On a tilting rotary table, the operator reads the tilt of the body from a scale beside one of its two cheeks. The scale turns with the body; the index line stands still on the cheek.

Lengths are measured from the step on the body where the seat begins.
- Seat: 37.9 mm diameter, ending in a shoulder at 8.98 mm.
- Cheek: its face is at 9 mm. The tilt lock pulls shoulder and cheek together with up to 22.5 kN, none of which may reach the scale.
- Index line: on top of the cheek, starting at its face, at a radius of about 23 mm.
- Range: 0 to 90 degrees, to be read to about 1 degree by eye.
- Zero is set once, after the body's end stops have been adjusted, and must then stay put.
- Cutting fluid and chips reach it daily.
- Quantity: 1,000 a year.

Nothing loads this ring, so it only has to be readable, adjustable and out of the way of the lock. It is turned from free-cutting steel and satin chromed against cutting fluid.

The ring is 8.5 mm long. The shoulder stands 0.48 mm past it, so the lock closes on the shoulder and leaves the ring free. Its 38 mm bore has 0.1 mm of play on the seat. It turns by hand to zero, and one M4 set screw then holds it. The screw sits 90 degrees round from the middle of the scale, clear of the ticks.

The outside is 45 mm across, which brings the ticks almost level with the index line. They start at the edge next to the cheek. At that diameter 2 degrees is 0.79 mm. Ticks for single degrees would be 0.39 mm apart with lines 0.2 mm wide, so I scribe every second degree and let the eye halve the space. Every tenth degree is 3.5 mm long, the others 2 mm.

The part in CadQuery (millimetres):

```python
"""Tilt scale. A ring on the near trunnion, turned to zero and held by a set screw."""

from math import radians, tan
import cadquery as cq

CHEEK_R = 22.5
SCALE_L = 8.5
SCALE_BORE = 38
TICK_W, TICK_ANGLE = 0.2, 60  # scribed vee lines; TILT_TICKS lists their angles by length
TILT_TICKS = {2: [a - 45 for a in range(0, 91, 2) if a % 10], 3.5: range(-45, 46, 10)}


def engraved(body, ticks, radius, z, way):
    """Scale ticks that start at the edge of a rim and run up (1) or down (-1) it."""
    depth = TICK_W / 2 / tan(radians(TICK_ANGLE / 2))
    for length, angles in ticks.items():
        vee = (
            cq.Workplane("XY", origin=(0, 0, z))
            .polyline([(radius - depth, 0), (radius + depth, -TICK_W), (radius + depth, TICK_W)])
            .close()
            .extrude(way * length)
        )
        for a in angles:
            body = body.cut(vee.rotate((0, 0, 0), (0, 0, 1), a))
    return body


SCALE_SCREW = cq.Workplane("XZ", origin=(0, 0, SCALE_L / 2)).circle(4 / 2).extrude(CHEEK_R + 1)

ring = (
    cq.Workplane("XY")
    .circle(CHEEK_R)
    .circle(SCALE_BORE / 2)
    .extrude(SCALE_L)
    .cut(SCALE_SCREW)
)

result = engraved(ring, TILT_TICKS, CHEEK_R, SCALE_L, -1)
```
